Please design the cross beam that carries the rear edge of a machine's deck. Datum: y from the machine's middle, x forward from the frame's rear face, z from the floor.

The rear posts' inner faces are at y ±748; the posts are 40 deep in x. The deck sheet lies at z 767 and has M4 screws at x 20, y ±220 and ±660. A mullion, 40 wide in y and 20 deep from the rear face, stands on the beam at y 0.

Two interlock switches hang against its underside at z 727. Their M4 screws come up at x 26.5, at y −225, −205, 50 and 70.

A person leaning on the rear can put 250 N on it through the mullion. Filtered air passes over it. One per machine, 40 a year.

Deck above and switches below leave 40 mm of height, and the posts are 40 deep, so a 40 × 40 × 3 tube fits without packing. It is S235, sawn to 1,496 mm and welded to both posts.

The mullion brings its load to mid-span. Even with hinged ends, 250 N × 1,496 / 4 is 94 N m, or about 19 MPa, and the beam gives 0.9 mm. Welded ends reduce that.

Eight M4 threads are cut straight into the walls: four on top for the deck, four below for the switches. In a 3 mm wall each has four turns. A closed tube could not be reached from inside to hold nuts. The rear half of the top is left clear at the middle, where the mullion is welded on. Powder coating follows on the welded frame.

CAD program (build123d, mm):

```python
"""Rear deck beam. x = 0 lies 658 ahead of the frame's rear face; y and z are the brief's."""

from typing import NamedTuple
from build123d import *

TUBE, TUBE_WALL, TUBE_CORNER = 40, 3, 4.5
END = 788  # the frame's end faces
NEAR_Y = (-END, -END + TUBE)
LONG_Y = (-END + TUBE, END - TUBE)
REAR_X, MID_X, PORTAL_X, FRONT_X = (-658, -618), (-278, -238), (-106, -6), (290, 330)
REAR, WALL = REAR_X[0], PORTAL_X[1]  # the frame's rear face, and its port wall
WALL_RAIL_X, SILL_X = (WALL - TUBE, WALL), (WALL - 20, WALL)
BASE_Z = (55, 95)
WAIST_Z = (487, 567)
DECK_BEAM_Z = (727, 767)
SHELF_ARM_Z = (780, 820)
TOP_Z = (1625, 1665)
PORT_RAIL_Z = (215, 255)
SILL_Z = (780, 880)
HEADER_Z = (1370, 1410)
REAR_WAIST_Z = (527, WAIST_Z[1])
TRACK_BEAMS_AT, DECK_BEAM_AT = (-585, -305), -253
PLUG_WELD = 10
LEVELLER_LONG = 10
LEVEL_GAP = 2
PORT_RAIL_X = (WALL - LEVEL_GAP - TUBE, WALL - LEVEL_GAP)
SHEET = 1.5
SKIN = END + SHEET
FRONT = 455
SHELF_TOP, ROOF = SHELF_ARM_Z[1] + SHEET, TOP_Z[1]
PANE = 6
FAN_LEAD_AT = (-120, 703)
REAR_DOOR_Y = (-746, -22)
REAR_DOOR_DEEP = 18
REAR_DOORS_AT = (0, 768)
HINGES_AT = (170, 452)
HINGE_OUT = 5
HOOD_SHEET = 2
TUB_X = (REAR_X[1], WALL_RAIL_X[0])
CLAMP_SHEET = 3
GUARD_X = (4, 404)
GUARD_Z = (858, 1862)
GUARD_OPEN_Z = (906, 1814)
GUARD_PLATE = 5
GUARD_FOOT_AT = -771
GUARD_PITCH = 440
GUARD_FOOT_X = (WALL, GUARD_X[0])
GUARD_BOLTS_APART = 32
GUARD_RIB_Z = (GUARD_OPEN_Z[0] - 10.5, GUARD_OPEN_Z[0] - 10.5 + GUARD_PLATE)
UPRIGHT_Z = (515, 1658)
PORT_PITCH = 505
PORTS_AT = (-PORT_PITCH, 0, PORT_PITCH)
PORT_PLATE_X = (WALL, 4)
PORT_BOLTS_APART, PORT_BOLTS_AT = 400, (sum(PORT_RAIL_Z) / 2, 798)
BED_Z = (687, 702)
BED_PITCH = 420
TRACK_BEAM_TOP = BED_Z[0] - LEVEL_GAP
ALIGNER_AT = (-190, PORT_PITCH / 2)
MOUNTING_Y, MOUNTING_Z, MOUNTING_FACE = (-734, -34), (104, 518), MID_X[0] - 3
TIE_HOLE = 4.5
ADD, CUT = Mode.ADD, Mode.SUBTRACT
ON_BASE, FROM_TOP = (Align.CENTER, Align.CENTER, Align.MIN), (Align.CENTER, Align.CENTER, Align.MAX)
WAYS = {"+X": (1, 0, 0), "-X": (-1, 0, 0), "+Y": (0, 1, 0), "-Y": (0, -1, 0), "+Z": (0, 0, 1), "-Z": (0, 0, -1)}


def mid(span):
    return (span[0] + span[1]) / 2


def size(span):
    return span[1] - span[0]


def about(middle, length):
    return middle - length / 2, middle + length / 2


def grown(span, by):
    return span[0] - by, span[1] + by


def grid(us, vs):
    return [(u, v) for u in us for v in vs]


def row(middle, pitch, count):
    return [middle + pitch * (k - (count - 1) / 2) for k in range(count)]


def across(axis, level):
    """The sketch plane square to an axis. Its two coordinates are y, z for X; x, z for Y; x, y for Z."""
    return {"X": Plane.YZ.offset(level), "Y": Plane.XZ.offset(-level), "Z": Plane.XY.offset(level)}[axis]


def seat(point, way="+Z", along=None):
    """A place whose z points the given way, and whose x lies along the other."""
    return Plane(point, WAYS[along or ("+Y" if way[1] == "X" else "+X")], WAYS[way]).location


def push(sketch, axis, span, mode=ADD):
    """Extrudes a flat sketch along an axis, over the span."""
    extrude(across(axis, span[0]) * sketch, amount=size(span), dir=WAYS["+" + axis], mode=mode)


def slab(axis, span, us, vs, corner=0, mode=ADD, at=((0, 0),)):
    """A rectangle with round corners, or a pattern of them, extruded along the axis."""
    with BuildSketch(mode=Mode.PRIVATE) as sketch:
        with Locations(*[(mid(us) + u, mid(vs) + v) for u, v in at]):
            RectangleRounded(size(us), size(vs), corner) if corner else Rectangle(size(us), size(vs))
    push(sketch.sketch, axis, span, mode)


def tube(axis, span, us, vs):
    slab(axis, span, us, vs, TUBE_CORNER)
    slab(axis, span, grown(us, -TUBE_WALL), grown(vs, -TUBE_WALL), TUBE_CORNER - TUBE_WALL, CUT)


def tie_holes(seats, deep, apart=11, diameter=TIE_HOLE):
    """Two holes for each cable tie; the cable runs along its seat's x."""
    with Locations(*[at * Pos(0, y, 0) for at in seats for y in about(0, apart)]):
        Cylinder(diameter / 2, deep, align=FROM_TOP, mode=CUT)


CLEARANCE = {2: 2.4, 2.5: 2.9, 3: 3.4, 4: 4.5, 5: 5.5, 6: 6.6, 8: 9}
HEADS = {  # across, high, key
    "Cap": {2: (3.8, 2, 1.5), 2.5: (4.5, 2.5, 2), 3: (5.5, 3, 2.5), 4: (7, 4, 3), 5: (8.5, 5, 4), 6: (10, 6, 5), 8: (13, 8, 6)},
    "Button": {3: (5.7, 1.65, 2), 4: (7.6, 2.2, 2.5), 5: (9.5, 2.75, 3), 6: (10.5, 3.3, 4), 8: (14, 4.4, 5)},
    "Countersunk": {3: (6.72, 1.86, 2), 4: (8.96, 2.48, 2.5), 5: (11.2, 3.1, 3), 6: (13.44, 3.72, 4)},
    "Set": {3: (3, 0, 1.5), 4: (4, 0, 2), 5: (5, 0, 2.5)},
}
CLINCH_SHANK = 5.4


class Screws(NamedTuple):
    """A pattern of like screws. grip: what they pass before their thread; sunk: the counterbore; nuts: the sheet that carries clinch nuts."""
    head: str
    d: float
    length: float
    grip: float
    sunk: float
    nuts: float
    places: tuple

    def at(self, *frames):
        return self._replace(places=tuple(frame * place for frame in frames for place in self.places))

    def far(self):
        """The same pattern at the other end of the machine."""
        planes = [Plane(place) for place in self.places]
        return self._replace(places=tuple(Plane((p.origin.X, -p.origin.Y, p.origin.Z), z_dir=(p.z_dir.X, -p.z_dir.Y, p.z_dir.Z)).location for p in planes))


def screws(head, d, length, way, level, spots, grip, sunk=0, nuts=0):
    """Screws whose heads look the given way and bear at that level."""
    return Screws(head, d, length, grip, sunk, nuts, tuple(seat(across(way[1], level).from_local_coords(spot), way) for spot in spots))


def clear(*patterns):
    """Clearance holes, with their counterbores and countersinks."""
    for s in patterns:
        wide, high, _ = HEADS[s.head][s.d]
        with Locations(*s.places):
            Cylinder(CLEARANCE[s.d] / 2, s.length, align=FROM_TOP, mode=CUT)
            if s.sunk:
                Cylinder((wide + (1 if s.d > 3 else 0.5)) / 2, s.sunk, align=ON_BASE, mode=CUT)
            if s.head == "Countersunk":
                Cone(s.d / 2, wide / 2, high, align=FROM_TOP, mode=CUT)


def tap(*patterns, past=3):
    """Tapped holes through a wall, or the holes for its clinch nuts."""
    for s in patterns:
        with Locations(*[place * Pos(0, 0, -s.grip) for place in s.places]):
            Cylinder((CLINCH_SHANK if s.nuts else s.d) / 2, s.length - s.grip + past, align=FROM_TOP, mode=CUT)


HERE = Location()
PORTS = [Pos(0, y, 0) for y in PORTS_AT]
GUARD_SEATS = [HERE, Pos(0, 0, 2 * mid(GUARD_Z)) * Rot(180, 0, 0)]
REAR_DOOR_SEATS = [Pos(0, y, 0) for y in REAR_DOORS_AT]
HINGE_SEATS = [Pos(REAR - HINGE_OUT, REAR_DOOR_Y[1] + 1, z) for z in HINGES_AT]
DOOR_SWITCH_SEAT = Pos(REAR + REAR_DOOR_DEEP, REAR_DOOR_Y[0] + 80, REAR_WAIST_Z[0])
PANEL_SWITCH_IN, PANEL_SWITCH = 13.5, (20, 30, 20)  # from the panel to its interlock switch
PANEL_SWITCH_SEATS = [Pos(FRONT - SHEET - PANEL_SWITCH_IN, mid(NEAR_Y), SHELF_ARM_Z[0]) * Rot(0, 0, 180), *[Pos(REAR + PANEL_SWITCH_IN, y, DECK_BEAM_Z[0]) for y in (-215, 60)]]  # upper front, rear panels
TUB_SIDES = [HERE, Pos(2 * mid(TUB_X), 0, 0) * Rot(0, 0, 180)]
POST_TIES = [[seat((PORTAL_X[0] + 20, y, z), way, "+Z") for z in row(460, 137, 5)] for y, way in zip(LONG_Y, ("+Y", "-Y"))]
FAN_LEAD_TIES = [seat((x, LONG_Y[0], z), "+Y", "+Z") for x, z in ((mid(MID_X), 270), (mid(MID_X), 410), (FAN_LEAD_AT[0] - 75, mid(WAIST_Z)))]
PORT_RAIL_TIES = [seat((PORT_RAIL_X[0], y, mid(PORT_RAIL_Z)), "-X", "+Z") for y in (-655, ALIGNER_AT[1])]  # the upright's lead, the aligner's
MULLION_TIES = [seat((SILL_X[0], ALIGNER_AT[1], z), "-X", "+Z") for z in (mid(SILL_Z), 950, 1060, 1170)]


def end_screws(spots):
    return screws("Button", 4, 8, "-Y", -SKIN, spots, SHEET)


CHAMBER_PANEL_SCREWS = end_screws([*grid([-630], (1642, 1517, 1497)), (-122, 547), *grid((-309, -262), (536, 556))])
DECK_RAIL_SCREWS = end_screws(grid((-473, -392), [713]))
CABINET_PANEL_SCREWS = end_screws([*grid([mid(MID_X)], (mid(BASE_Z), 213, 355, 498)), *grid([mid(REAR_X)], (mid(BASE_Z), 152)), (-447, mid(BASE_Z))])
SHELF_PANEL_SCREWS = end_screws([*grid((267, mid(FRONT_X)), (536, 556)), (416, 790)])
TOE_PANEL_SCREWS = end_screws([*grid([mid(FRONT_X)], (mid(BASE_Z), 213, 355, 498)), *grid([120], (mid(BASE_Z), 498))])
POST_COVER_SCREWS = end_screws([(-69, 46), *grid((-84, -28), [1850])])
WINDOW_POST_SCREWS = screws("Button", 4, 12, "-Y", -SKIN - PANE, grid([-636], row(1028, 200, 3)), PANE + SHEET)
WINDOW_SILL_SCREWS = screws("Button", 4, 12, "-Y", -SKIN - PANE, grid((-499, -155), [679]), PANE + SHEET)
MOUNTING_SCREWS = screws("Button", 4, 8, "-X", MOUNTING_FACE, grid(grown(MOUNTING_Y, -30), grown(MOUNTING_Z, -16)), MID_X[0] - MOUNTING_FACE)
REAR_PANEL_SCREWS = screws("Button", 4, 8, "-X", REAR - SHEET, [*grid((mid(NEAR_Y), -11), (900, 1300)), *grid((-680, -100), (mid(REAR_WAIST_Z), mid(TOP_Z)))], SHEET)
HINGE_POST_SCREWS = screws("Countersunk", 4, 10, "-X", HINGE_OUT - 4, grid([19], about(0, 30)), 4)
DOOR_SWITCH_SCREWS = screws("Cap", 4, 25, "-Z", -20, grid([10], about(0, 36)), 20)
PANEL_SWITCH_SCREWS = screws("Cap", 4, 25, "-Z", -PANEL_SWITCH[2], grid([13], about(0, 20)), PANEL_SWITCH[2])
SHELF_SCREWS = screws("Button", 4, 8, "+X", WALL + SHEET, grid(row(0, 480, 4), [838]), SHEET)
SHELF_END_SCREWS = screws("Button", 4, 8, "+Z", SHELF_TOP, grid((60, 390), [mid(NEAR_Y)]), SHEET)
PANE_SCREWS = screws("Countersunk", 4, 12, "+X", 0, grid(about(0, 380), (866, 1380)), PANE)
FASCIA_SCREWS = screws("Button", 4, 8, "+X", WALL + SHEET, grid(row(0, 725, 3), (1401, mid(TOP_Z))), SHEET)
HOOD_SCREWS = screws("Button", 4, 8, "+Z", ROOF + HOOD_SHEET, grid((mid(REAR_X), mid(WALL_RAIL_X)), row(0, 660, 3)), HOOD_SHEET)
TUB_SCREWS = screws("Button", 4, 8, "+X", TUB_X[0] + SHEET, grid(about(0, 1360), [mid(TOP_Z)]), SHEET)
FILTER_CLAMP_SCREWS = screws("Button", 4, 10, "+X", TUB_X[0] + SHEET + CLAMP_SHEET, grid(row(0, 440, 3), [TOP_Z[0] + 12]), SHEET + CLAMP_SHEET)
LAMP_SCREWS = screws("Cap", 4, 10, "-X", WALL_RAIL_X[0] - 4, grid(about(-260, 780), [mid(HEADER_Z)]), 4)
GUARD_RIBS_AT = (mid(GUARD_RIB_Z), 2 * mid(GUARD_Z) - mid(GUARD_RIB_Z))
GUARD_POST_SCREWS = screws("Button", 8, 30, "+X", GUARD_FOOT_X[1] + GUARD_PLATE, grid([GUARD_FOOT_AT], [mid(GUARD_Z), *[z for rib in GUARD_RIBS_AT for z in about(rib, GUARD_BOLTS_APART)]]),
                           size(GUARD_FOOT_X) + GUARD_PLATE + TUBE_WALL)
UPRIGHT_SCREWS = screws("Button", 4, 8, "-Y", -SKIN - SHEET, grid([mid(PORTAL_X)], row(mid(UPRIGHT_Z), 510, 3)), 2 * SHEET)
PORT_SCREWS = screws("Cap", 6, 20, "+X", PORT_PLATE_X[1], grid(about(0, PORT_BOLTS_APART), PORT_BOLTS_AT[1:]), size(PORT_PLATE_X) + TUBE_WALL)
PORT_FOOT_SCREWS = screws("Cap", 6, 20, "+X", PORT_RAIL_X[1] + LEVELLER_LONG, grid(about(0, PORT_BOLTS_APART), PORT_BOLTS_AT[:1]), LEVELLER_LONG + TUBE_WALL)
ALIGNER = Pos(0, ALIGNER_AT[1], 0)
BED_SCREWS = screws("Cap", 6, 20, "+Z", TRACK_BEAM_TOP + LEVELLER_LONG, grid(TRACK_BEAMS_AT, row(0, BED_PITCH, 4)), LEVELLER_LONG + TUBE_WALL)
REAR_DECK_SCREWS = screws("Button", 4, 8, "+Z", DECK_BEAM_Z[1] + SHEET, grid([mid(REAR_X)], row(0, 440, 4)), SHEET)
FRONT_DECK_SCREWS = screws("Button", 4, 8, "+Z", DECK_BEAM_Z[1] + SHEET, grid([DECK_BEAM_AT], row(-55, 260, 6)), SHEET)
ALIGNER_SCREWS = screws("Cap", 4, 16, "-X", SILL_X[0] - 10, grid(about(0, 38), (1272, 1296)), 10)
END_WALL_SCREWS = [CHAMBER_PANEL_SCREWS, DECK_RAIL_SCREWS, CABINET_PANEL_SCREWS, SHELF_PANEL_SCREWS, TOE_PANEL_SCREWS, POST_COVER_SCREWS,
                   WINDOW_POST_SCREWS, WINDOW_SILL_SCREWS, REAR_PANEL_SCREWS, SHELF_END_SCREWS]
FRAME_SCREWS = [*END_WALL_SCREWS, *[s.far() for s in END_WALL_SCREWS], UPRIGHT_SCREWS,
                MOUNTING_SCREWS.at(*REAR_DOOR_SEATS), HINGE_POST_SCREWS.at(*HINGE_SEATS).at(*REAR_DOOR_SEATS), DOOR_SWITCH_SCREWS.at(DOOR_SWITCH_SEAT).at(*REAR_DOOR_SEATS),
                SHELF_SCREWS, PANE_SCREWS.at(*PORTS), FASCIA_SCREWS, HOOD_SCREWS, TUB_SCREWS.at(*TUB_SIDES), FILTER_CLAMP_SCREWS.at(*TUB_SIDES),
                PANEL_SWITCH_SCREWS.at(*PANEL_SWITCH_SEATS), LAMP_SCREWS, REAR_DECK_SCREWS, FRONT_DECK_SCREWS, ALIGNER_SCREWS.at(ALIGNER)]
BAR_SCREWS = [PORT_SCREWS.at(*PORTS), PORT_FOOT_SCREWS.at(*PORTS), BED_SCREWS, GUARD_POST_SCREWS.at(*GUARD_SEATS)]
PLUG_WELDS = [*[seat((WALL, *spot), "+X") for spot in grid(PORTS_AT, PORT_BOLTS_AT[1:]) + grid(about(0, 2 * GUARD_FOOT_AT), about(mid(GUARD_Z), GUARD_PITCH))],
              *[seat((PORT_RAIL_X[1], y, PORT_BOLTS_AT[0]), "+X") for y in PORTS_AT], *[Pos(*spot, TRACK_BEAM_TOP) for spot in grid(TRACK_BEAMS_AT, row(0, BED_PITCH, 3))]]


def pin_holes(seats, d, deep):
    with Locations(*seats):
        Cylinder(d / 2, deep, align=FROM_TOP, mode=CUT)


axis = "Y"
xs = REAR_X
ys = LONG_Y
zs = DECK_BEAM_Z

def mine(places, deep):
    return tuple(p for p in places if all(a < v < b for v, (a, b) in zip((p * Pos(0, 0, -deep - 1)).position, (xs, ys, zs))))

spans = dict(X=xs, Y=ys, Z=zs)
with BuildPart() as piece:
    tube(axis, spans.pop(axis), *spans.values())
    for s in FRAME_SCREWS:
        if places := mine(s.places, s.grip):
            tap(s._replace(places=places))
    for s in BAR_SCREWS:
        if places := mine(s.places, s.grip - TUBE_WALL):
            clear(s._replace(places=places))
            pin_holes(mine(PLUG_WELDS, 0), PLUG_WELD, TUBE_WALL)
    if places := mine([*POST_TIES[0], *POST_TIES[1], *FAN_LEAD_TIES, *PORT_RAIL_TIES, *MULLION_TIES], 0):
        tie_holes(places, TUBE_WALL)

result = piece.part
```
